This bar carries a small rotating catch below the head of a hoist gripper. The datum is the catch's pivot.

- The head's shaft is 52 mm above. It ends in a tenon of 9.97 × 11.97 mm with 2 mm corners, 2.5 mm high, the long side along the bar. Beyond it an M8 thread takes a 16 mm washer and a lock nut.
- The catch's pin has a 7.92 mm journal and turns in the bar. A wave washer of 14 mm outside diameter presses on the bar's outer face.
- The pin leaves 4 mm between its head and the catch, of which the washer needs 1 mm.
- The catch must stay within 0.5 mm sideways of its place.
- Load: 22 N along the bar, acting 3 mm off its inner face.
- The bar slides in a channel with 19 mm free on one side of its centreline and more on the other.
- 20 a year; greased.

The bar carries little, but it decides where the catch runs. It is laser-cut from 3 mm S355; the thickness follows from the pin, 4 mm less 1 mm for the washer.

A width of 16 mm backs the whole wave washer and the M8 washer, and leaves 3 mm of steel on each side of the tenon's window. At the window, the weakest section, the 22 N acts 4.5 mm from the bar's middle: 99 N mm / 9 mm³ = 11 MPa.

A laser edge is too coarse for the window, so it is cut small and milled to 10 × 12 mm. That leaves 0.03 mm on the tenon. Over about 8 mm of straight flank and 52 mm of length the catch can move 0.03 / 8 × 52 = 0.2 mm. The window's edge is chamfered on one face to lead the tenon in.

The 8 mm pivot hole is reamed and gives the journal 0.08 mm of play.

The part in CadQuery (millimetres):

```python
"""Latch bar."""

import cadquery as cq

EDGE = 0.4  # broken edges and lead-ins
MORTISE_W = 10
MORTISE_L = 12
MORTISE_RAD = 2
BAR_W, BAR_T, BAR_BORE = 16, 3, 8
BAR_L, BAR_OVER = 52, 2


def rims(part, diameter):
    """The round edges of that diameter."""
    return part.edges("%CIRCLE").filter(lambda edge: abs(2 * edge.radius() - diameter) < 0.001)


def mortise_sketch(play=0):
    """Less its play, it is the tenon."""
    return cq.Sketch().rect(MORTISE_W - play, MORTISE_L - play).vertices().fillet(MORTISE_RAD).reset()


def bar_sketch():
    """About the catch's pivot."""
    return (
        cq.Workplane("XY")
        .center(0, (BAR_L + BAR_OVER) / 2)
        .slot2D(BAR_L + BAR_OVER + BAR_W, BAR_W, 90)
    )


bar = bar_sketch().extrude(BAR_T)
bar = bar.faces(">Z").workplane(origin=(0, 0, 0)).hole(BAR_BORE)
bar = rims(bar, BAR_BORE).chamfer(EDGE)
mortise = cq.Workplane("XY", origin=(0, BAR_L, 0)).placeSketch(mortise_sketch()).extrude(BAR_T)
bar = bar.cut(mortise)
bar = bar.faces("<Z").wires(">Y").edges().chamfer(EDGE)

result = bar
```
